When our filter press runs to waste, filtrate drips from a 110 x 72 mm window into a tray. It is a drawer that must pull out forwards for rinsing, without tools.

It slides on a runner 50 mm wide, 10 mm thick and 330 mm long. Measure from the middle of the runner's front end, at its top face. The window is centred 291 mm back. A drain cup with a 21 mm mouth stands 321 mm back and 40 mm left, its rim 11 mm down. A sprung 3.5 mm ball stands 0.7 mm out of the runner, 22 mm back.

A front plate 8 mm thick, its top 2.5 mm up, sits under the tray's front edge ahead of the runner. A cleat hangs from the tray by two M4 screws, 32 mm either side and 5 mm back.

Moving parts pass 64 mm to each side, 16.5 mm above and 12 mm below. A guard stands 343 mm back. Liquids are water and 70% ethanol. Yearly need: 40.

Little height is free between the parts that pass above and below, so the tray has to straddle its runner. I mill it from a block of 6061-T6, since 40 a year do not justify a mould, and anodise it black.

A channel 50.5 mm wide and 10.5 mm deep runs the full length underneath and guides the drawer with 0.5 mm of play. The tray is 26 mm high, which leaves 1 mm below the passing nest, and 122 mm wide, which leaves 3 mm at each side.

The floor falls 8.5 mm over 309 mm to a flat end with the 8 mm drain. Two M4 threads under the front end take the cleat. Round the drain I cut a 2 mm recess and leave an 11 mm nose, so drops fall inside the cup's mouth instead of creeping along the underside.

A 2.9 mm dimple in the channel's roof takes the sprung ball and holds the drawer shut. The front edge is notched for the front plate.

The model, in CadQuery:

```python
"""Waste tray.

The origin is the middle of the tray's front end, level with its underside:
8 mm ahead of the brief's datum and 10.5 mm below it. y runs back, z up.
"""

import cadquery as cq

BOTH = (1, -1)
PITCH = {4: 0.7}
BRACKET_W = 50
BRACKET_T = 10
BRACKET_H = 32.5
TRAY_L = 345
TRAY_W = 122
TRAY_H = 26
TRAY_WALL = 6
TRAY_R = 4
TRAY_RISE = 32
FLOOR_HIGH, FLOOR_LOW, SUMP_Y = 23.5, 15, 315
STAND_T = 8
STAND_H = 45
RUNNER_T = 10
TRAY_PLAY = 0.5
CLEAT_SCREW = 32
DETENT_Y = 30
DRAIN = (-40, 329)
DRAIN_D = 8


def block(x, y, z):
    """A box centred on x, rising from y = 0 and z = 0."""
    return cq.Workplane("XY").box(x, y, z, centered=(True, False, False))


def rods(points, d, length, z=0):
    """Upright cylinders standing at height z."""
    return cq.Workplane("XY", origin=(0, 0, z)).pushPoints(points).circle(d / 2).extrude(length)


def core(m):
    return round((m - PITCH[m]) * 20) / 20


def tap(points, m, depth):
    """A blind thread over its deeper core hole."""
    return rods(points, m, depth).union(rods(points, core(m), depth + 3 * PITCH[m]))


def rounded(length, width, radius, height, z=0, centre=(0, 0)):
    return (
        cq.Workplane("XY", origin=(*centre, z))
        .rect(length, width)
        .extrude(height)
        .edges("|Z")
        .fillet(radius)
    )


basin, channel = TRAY_W - 2 * TRAY_WALL, BRACKET_H + RUNNER_T - TRAY_RISE
slope = [(TRAY_WALL, FLOOR_LOW), (SUMP_Y, FLOOR_LOW), (TRAY_WALL, FLOOR_HIGH)]
cleats = [(s * CLEAT_SCREW, STAND_T + BRACKET_T / 2) for s in BOTH]

result = (
    block(TRAY_W, TRAY_L, TRAY_H)
    .cut(rounded(basin, TRAY_L - 2 * TRAY_WALL, TRAY_R, TRAY_H, FLOOR_LOW, (0, TRAY_L / 2)))
    .union(cq.Workplane("YZ").polyline(slope).close().extrude(basin / 2 + 1, both=True))
    .cut(block(TRAY_W, STAND_T, STAND_H - TRAY_RISE))
    .cut(block(BRACKET_W + TRAY_PLAY, TRAY_L, channel))
    .cut(rods([(0, DETENT_Y)], 2.9, 1.5, channel))
    .cut(tap(cleats, 4, 11))
    .cut(rounded(24, 24, 7, 2, 0, DRAIN))  # leaves a drip nose round the drain
    .union(rods([DRAIN], DRAIN_D + 3, 2))
    .cut(rods([DRAIN], DRAIN_D, FLOOR_LOW))
)
```
